A 50 W motor lies across a robot's forearm and drives the wrist by a belt. Your part joins it to the casting; 400 a year.

All positions are from the motor's shaft, with x pointing away from the wrist pulley.
- Motor: 38 mm square face, 30 mm pilot 2.5 high, four M3 clearance holes on a 45 mm circle, on the diagonals. M3 × 8 screws come through its 5 mm flange from behind.
- Casting: a window 42.4 mm square round the motor, and M3 threads at (27, ±14) and (−32, 0), in a face level with the motor's.
- Belt: pulls up to 60 N toward −x, and needs 1 mm of adjustment either way.

The fitter reaches the part from the belt's side only.

The fitter works from the belt's side, so the plate lies on top of the motor's face and the casting, and its three fixing screws face him.

The motor screws leave 8 − 5 = 3 mm for thread. The plate is therefore 3 mm thick, tapped M3, with a 30.3 mm hole for the pilot. Laser-cut S235 suits it; a thread this short would strip sooner in aluminium. It is zinc plated.

Slots 3.4 mm wide along x give the 1 mm each way. Two lie behind the motor, and one in front on the belt's line, so the pull stays inside the triangle of screws. At about 2 kN each they grip 3 × 2,000 × 0.15 = 900 N, against 60.

The outline narrows to a single ear toward the wrist. The steel left round the slots' ends is 2.8 mm at least.

The model, in build123d:

```python
"""J5 motor plate."""

import math
from typing import NamedTuple
from build123d import *

ELBOW_OFFSET = 15
FOREARM_LENGTH = 300
RIGHT, LEFT, AHEAD, BACK, ABOVE, BELOW = (0, 0, 1), (0, 0, -1), (1, 0, 0), (-1, 0, 0), (0, 1, 0), (0, -1, 0)
UP = RIGHT


def polar(radius, angle):
    return radius * math.cos(math.radians(angle)), radius * math.sin(math.radians(angle))


def frame(origin, z_dir, x_dir=None):
    return Plane(origin, x_dir or (ABOVE if abs(z_dir[0]) else AHEAD), z_dir).location


STOCK = 1.5
LEAD_IN = 0.5
PITCH, FINE_PITCH = {3: 0.5, 4: 0.7, 5: 0.8, 6: 1}, 1
CLEAR = {3: 3.4, 4: 4.5, 5: 5.5, 6: 6.6}
DRILL_POINT = 140


class Gear(NamedTuple):
    """A strain wave unit with its own crossed roller bearing. z runs from its seat toward the output."""
    name: str
    ratio: int
    rated: float
    peak: float
    grams: tuple  # housing, output, input
    cup: float  # the flexspline's pitch diameter
    flange: tuple  # diameter, from z, to z
    bolts: tuple  # circle, count, thread
    heads: float  # z of the seats of these screws
    body: tuple  # diameter, from z, to z
    output: tuple  # diameter, z of its face
    output_bolts: tuple  # circle, count, thread, depth
    dowel: float  # x of the pin that clocks the link on the output
    input: tuple  # diameter, z of its face, bolt circle, bore
    spigot: float = 0  # on the output; without one, the output's rim centres the link


GEARS = {
    "J1": Gear("hollow unit 20", 100, 40, 82, (940, 175, 219), 50.8, (95, 0, 8), (84, 12, 3), 8, (74, -25.5, 16), (62, 19), (46, 8, 4, 6), -23, (34, -31.5, 27.5, 21)),
    "J2": Gear("cup unit 25", 120, 67, 157, (335, 375, 255), 63.5, (90, -6, 0), (92, 16, 3), -6, (74, -13, 32), (60, 33), (48, 8, 5, 9), -24, (34, -16, 27.5, 0), 30),
    "J3": Gear("cup unit 20", 80, 34, 74, (260, 200, 140), 50.8, (76, -6, 0), (78, 8, 3), -6, (62, -12, 27), (48, 27.5), (38, 8, 4, 7.2), -19, (34, -15, 27.5, 0), 26),
    "J4": Gear("hollow unit 14", 80, 7.8, 23, (505, 84, 110), 35.6, (74, 0, 7), (64, 8, 3), 7, (54, -26, 16), (45, 19), (34, 8, 3, 4.5), -17, (27, -32.5, 20.5, 14)),
    "J5": Gear("flat unit 17", 80, 15, 29, (50, 90, 55), 43.2, (60, -6.5, 0), (54, 8, 3), -6.5, (48, -9, 11), (38, 12), (29, 8, 3, 5.2), -10.5, (27, -10.5, 20.5, 0), 14),
    "J6": Gear("unit 11 with motor flange", 50, 3.5, 8.3, (230, 75, 25), 28, (62, 0, 5), (52, 8, 3), 5, (45, -25, 7.5), (30, 10), (13, 6, 3, 5), -12.5, (13, -25.5, 0, 8)),
}


class Motor(NamedTuple):
    """An AC servo motor with brake and absolute encoder. Its face lies on z = 0, its shaft points to +z."""
    watts: int
    torque: float
    brake: float
    grams: tuple  # stator, rotor, brake, encoder
    side: float
    lengths: tuple  # flange, stator with flange, brake, encoder
    pilot: tuple  # diameter, height
    bolts: tuple  # circle, thread
    shaft: tuple  # diameter, length
    encoder: float


M200 = Motor(200, 0.64, 1.3, (510, 180, 340, 70), 60, (6, 49, 26, 22), (50, 3), (70, 4), (14, 20), 44)
M50 = Motor(50, 0.16, 0.16, (240, 60, 160, 40), 38, (5, 41, 25, 16), (30, 2.5), (45, 3), (8, 18), 30)
KEY_Z = 13


class Belt(NamedTuple):
    """An HTD belt stage: the teeth of both pulleys, and the tooth form."""
    pitch: int
    width: int
    teeth: tuple  # on the motor, on the gear
    cord: float  # from the pitch line to the pulley's tips
    back: float
    groove: tuple  # of the pulley: radius, depth, tip radius
    tooth: tuple  # of the belt: radius, height, root radius


HTD5 = Belt(5, 9, (24, 30), 0.57, 1.1, (1.6, 2.16, 0.48), (1.49, 2.06, 0.43))
HTD3 = Belt(3, 6, (26, 34), 0.38, 0.8, (0.95, 1.28, 0.3), (0.87, 1.17, 0.25))
BELTS = {"J1": (HTD5, 55), "J2": (HTD5, 74), "J3": (HTD5, 72), "J4": (HTD3, 52), "J5": (HTD3, 92)}
BELT_PLANE = {HTD5: 3.5, HTD3: 3.3}  # from a gear's input face to the middle of its belt


def pitch_radius(belt, teeth):
    return teeth * belt.pitch / (2 * math.pi)


def centres(joint):
    """The distance between the pulleys at which the joint's belt is taut."""
    belt, teeth = BELTS[joint]
    small, large = (pitch_radius(belt, n) for n in belt.teeth)
    free = teeth * belt.pitch - math.pi * (small + large)
    return (free + math.sqrt(free ** 2 - 8 * (large - small) ** 2)) / 4


def both_sides(half):
    return [*half, *((x, -y, r) for x, y, r in reversed(half))]


J1_SEAT = 154
MOTOR_SEAT = 53.5


class Clip(NamedTuple):
    """A nylon P-clip. The harness is wrapped in rubber tape where one grips it."""
    d: float
    width: float
    band: float
    thread: int
    reach: float  # from the bundle's middle to the screw
    hole: float
    washer: tuple  # ISO 7089: diameter, thickness

    @property
    def height(self):
        return self.d / 2 + self.band


SMALL_CLIP = Clip(12, 10, 1.2, 4, 14, 4.4, (9, 0.8))
J2_MOTOR_Y = -110.5
J3_MOTOR_X = -2
J4_MOTOR_X = 20
J4_MOTOR_Z = 6.5
ELBOW_LOOP, ELBOW_POST = ((34, 20), (13, -5)), 60  # y and z of the harness's turn under the cap; from the J4 plate to its clip
FOREARM_RIM = 35
J6_MOTOR_X = 30
MOTORS = {"J1": M200, "J2": M200, "J3": M200, "J4": M50, "J5": M50, "J6": M50}
MOTOR_AT = {
    "J1": Pos(-centres("J1"), 0, J1_SEAT + GEARS["J1"].input[1] - BELT_PLANE[HTD5] - KEY_Z),
    "J2": frame((-math.sqrt(centres("J2") ** 2 - J2_MOTOR_Y ** 2), J2_MOTOR_Y, -MOTOR_SEAT), LEFT),
    "J3": frame((J3_MOTOR_X, -math.sqrt(centres("J3") ** 2 - J3_MOTOR_X ** 2), -MOTOR_SEAT), LEFT, BELOW),
    "J4": frame((J4_MOTOR_X, ELBOW_OFFSET - math.sqrt(centres("J4") ** 2 - J4_MOTOR_Z ** 2), J4_MOTOR_Z), AHEAD),
    "J5": frame((FOREARM_LENGTH - centres("J5"), 0, -FOREARM_RIM), LEFT, BACK),
    "J6": frame((J6_MOTOR_X, 0, 0), AHEAD, RIGHT),
}


class Plate(NamedTuple):
    """A motor plate, in its motor's frame. It slides in its slots to tighten the belt."""
    thickness: int
    thread: int
    outline: list
    slots: list
    angle: float
    hangs: bool  # its pads lie on the shaft's side


PLATES = {
    "J1": Plate(4, 4, both_sides([(25, 25, 5), (20.5, 37, 5), (-12.5, 37, 5), (-25, 25, 5)]), [(x, y) for x in (-10, 18) for y in (-37, 37)], 0, True),
    "J2": Plate(4, 4, [(39, 20, 7), (25, 25, 5), (-25, 25, 5), (-25, -25, 5), (15, -42, 7), (39, -18, 7)], [(39, 20), (39, -18), (15, -42)], -70, False),
    "J3": Plate(4, 4, both_sides([(25, 25, 5), (6.5, 38, -8), (-9, 36, 4.7), (-11, 36, 4.7), (-25, 25, 5), (-43, 1, 6)]), [(-10, 36), (-10, -36), (-42, 0)], 0, False),
    "J4": Plate(3, 3, [(52, -17, 4.7), (52, 10, 4.7), (30, 15.3, 4.2), (-16, 15.5, 4), (-16, -15.5, 4), (33, -24.3, -5)], [(51.5, -17), (51.5, 10), (30, 15.3)], 0, True),
    "J5": Plate(3, 3, both_sides([(28, 14, 5), (16, 16, 4), (-16, 16, 4), (-33, 1, 4.5)]), [(27, 14), (27, -14), (-32, 0)], 0, False),
}
SLOT_TRAVEL = 2
HARNESS_SLOT = 19  # in the J4 plate; it is open to the side, so that the motor comes out past the harness


def blend(a, b, radius):
    """The round of this radius that touches the rounds a and b."""
    span, p, q = math.dist(a[:2], b[:2]), abs(radius - a[2]), abs(radius - b[2])
    along = (p * p - q * q + span * span) / (2 * span)
    aside = math.copysign(math.sqrt(p * p - along * along), radius)
    ux, uy = (b[0] - a[0]) / span, (b[1] - a[1]) / span
    return a[0] + ux * along - uy * aside, a[1] + uy * along + ux * aside, radius


def outline(rounds, inset=0.0, z=0.0):
    """The taut line round these rounds: arcs, and the tangents between them."""
    rounds = [c if isinstance(c, tuple) else blend(rounds[k - 1], rounds[(k + 1) % len(rounds)], c) for k, c in enumerate(rounds)]
    rounds = [(Vector(x, y, z), r - inset) for x, y, r in rounds]
    if len(rounds) == 1:
        return Wire.make_circle(rounds[0][1], Plane(rounds[0][0]))
    pairs, normals, edges = list(zip(rounds, rounds[1:] + rounds[:1])), [], []
    for (a, ra), (b, rb) in pairs:
        way, s = (b - a).normalized(), (ra - rb) / (b - a).length
        normals.append(way * s + Vector(way.Y, -way.X) * (math.sqrt(1 - s * s) if abs(s) < 1 - 1e-9 else 0))
    for k, ((a, ra), (b, rb)) in enumerate(pairs):
        before, after = normals[k - 1], normals[k]
        edges.append(Edge.make_tangent_arc(a + before * ra, Vector(-before.Y, before.X), a + after * ra))
        if (a + after * ra - b - after * rb).length > 1e-5:
            edges.append(Edge.make_line(a + after * ra, b + after * rb))
    return Wire(edges)


def turned(profile):
    """The solid of revolution about z of these (radius, z) corners."""
    with BuildPart() as solid:
        with BuildSketch(Plane.XZ):
            Polygon(*profile, align=None)
        revolve(axis=Axis.Z)
    return solid.part


def ring(place, circle, count, z=0.0, start=None):
    """The points of a bolt circle on a frame's plane; the first lies half a step off its x."""
    start = 180 / count if start is None else start
    return [(place * Pos(*polar(circle / 2, start + k * 360 / count), z)).position for k in range(count)]


class Cut(NamedTuple):
    """Round features of one kind and size. They start at the points and run against "out", the way to the spindle."""
    label: str
    kind: str  # drill, tap, ream, bore (H7, with a lead-in), seat (a flat floor at the points, cleared "depth" above them), or spot (a seat that only a long flat drill reaches)
    d: float
    depth: float
    points: list
    out: tuple
    through: bool = False
    cored: float = 0  # the hole that is there already
    sink: float = 0  # countersink
    jig: bool = False  # too deep in the piece for the mill's chuck
    fine: bool = False  # its thread

    @property
    def pitch(self):
        return FINE_PITCH if self.fine else PITCH.get(self.d, 0)


def drill_size(cut):
    return {"tap": cut.d - cut.pitch, "ream": cut.d - 0.2}.get(cut.kind, cut.d)


def full_depth(cut):
    """How deep the tool that gives the size goes."""
    return cut.depth + cut.through * (2.2 * cut.pitch if cut.kind == "tap" else 0.6)


def drill_depth(cut):
    return full_depth(cut) + {"tap": 3 * cut.pitch * (not cut.through), "ream": 1}.get(cut.kind, 0)


def drill_tip(d):
    return d / 2 / math.tan(math.radians(DRILL_POINT / 2))


def cutters(cuts):
    """What these features take away."""
    solids = []
    for cut in cuts:
        r, pilot, deep = cut.d / 2, drill_size(cut) / 2, drill_depth(cut)
        if cut.kind in ("seat", "spot"):
            side = [(r, cut.depth), (r, 0), (0, 0)]
        elif cut.kind == "bore":
            side = [(r + LEAD_IN, 0.1), (r + LEAD_IN, 0), (r, -LEAD_IN), (r, -full_depth(cut)), (0, -full_depth(cut))]
        else:
            mouth = [(cut.sink / 2, 0.1), (cut.sink / 2, 0), (r, r - cut.sink / 2)] if cut.sink else [(r, STOCK)]
            rest = [(pilot, -full_depth(cut)), (pilot, -deep)] if deep > full_depth(cut) else []
            side = [*mouth, (r, -full_depth(cut)), *rest, (0, -deep - drill_tip(2 * pilot))]
        tool = turned([(0, side[0][1]), *side])
        solids += [frame(p, cut.out) * tool for p in cut.points]
    return solids


LOOP_ENDS = [Vector(J4_MOTOR_X - ELBOW_POST, *p) for p in ELBOW_LOOP]
TO_LOOP = Vector(AHEAD).cross(LOOP_ENDS[0] - LOOP_ENDS[1]).normalized()  # from the elbow's clip screw to the harness
ELBOW_CLIP_SCREW = (LOOP_ENDS[0] + LOOP_ENDS[1]) / 2 - TO_LOOP * SMALL_CLIP.reach


def plate_cuts(joint):
    circle, m = MOTORS[joint].bolts
    thickness, post = PLATES[joint].thickness, (MOTOR_AT["J4"].inverse() * Pos(ELBOW_CLIP_SCREW)).position
    cuts = [Cut("Motor screws", "tap", m, thickness, ring(Location(), circle, 4, thickness), UP, True, jig=True)]
    return cuts + [Cut("Standoff", "tap", SMALL_CLIP.thread, thickness, [Vector(post.X, post.Y, thickness)], UP, True, jig=True)] * (joint == "J4")


def plate_sketch(joint):
    plate = PLATES[joint]
    with BuildSketch() as flat:
        add(Face(outline(plate.outline)))
        Circle(MOTORS[joint].pilot[0] / 2 + 0.15, mode=Mode.SUBTRACT)
        with Locations(*plate.slots):
            SlotCenterToCenter(SLOT_TRAVEL, CLEAR[plate.thread], rotation=plate.angle, mode=Mode.SUBTRACT)
        if joint == "J4":  # the harness passes here
            with Locations((ELBOW_OFFSET - MOTOR_AT[joint].position.Y, -J4_MOTOR_Z - HARNESS_SLOT)):
                SlotCenterToCenter(2 * HARNESS_SLOT, HARNESS_SLOT, rotation=90, mode=Mode.SUBTRACT)
    return flat.sketch


joint = "J5"

with BuildPart() as plate:
    extrude(plate_sketch(joint), amount=PLATES[joint].thickness)
    add(cutters(plate_cuts(joint)), mode=Mode.SUBTRACT)

result = plate.part
```
